Where a 28 mm aluminium crossbar meets the flat arm of a cable guide, a slack 7.5 mm cable can slide into the corner and catch on the arm's edge. This guard fills that corner. The arm is 32 mm wide, centred on the bar, and stands square to it. The guard must stay on by itself from -10 to 45 °C, wet or dry, and carries no load beyond the cable's rubbing. There are 240 to make each year, for both ends of the bar.

To keep the cable off the arm's edge, the guard has to be at least as wide as the arm. It is a plain sleeve of 34 mm diameter whose 1 mm chamfer ends at 32 mm, level with that edge. At 24 mm it is about three cable diameters long.

Acetal is smooth, so the cable slides on it, and it swells by only about 0.2% in water. The sleeve is turned from bar; at 240 a year a mould isn't worth it.

It is meant to hold by its own squeeze. The bore is 27.7 mm, 0.3 mm under the bar, which stretches the plastic by 1.1%; acetal bears that. Acetal grows faster than aluminium: at 45 °C, 25 degrees above the workshop, about 0.06 mm of that is lost and 0.24 mm remains. Soaking widens the bore by about another 0.06 mm, which leaves 0.18 mm of squeeze when hot and wet. With a bore only 0.09 mm under the bar, the sleeve would then be 0.03 mm loose and could slide away from the arm. Whether it still grips after years of creep is to be tested. Both ends are chamfered alike, so it goes on either way round.

The part in CadQuery (millimetres):

```python
"""Tie end. A sleeve that is pressed on each end of the guide tie."""

import cadquery as cq

TIE_END_D, TIE_END_L, GUIDE_TIE_D = 34, 24, 28

r, bore = TIE_END_D / 2, GUIDE_TIE_D / 2 - 0.15  # tight enough to grip when hot and wet

result = (
    cq.Workplane("XY")
    .circle(r)
    .circle(bore)
    .extrude(TIE_END_L)
    .faces("<Z or >Z")
    .edges(cq.selectors.RadiusNthSelector(-1))
    .chamfer(1)
    .faces("<Z or >Z")
    .edges(cq.selectors.RadiusNthSelector(0))
    .chamfer(0.5)
)
```
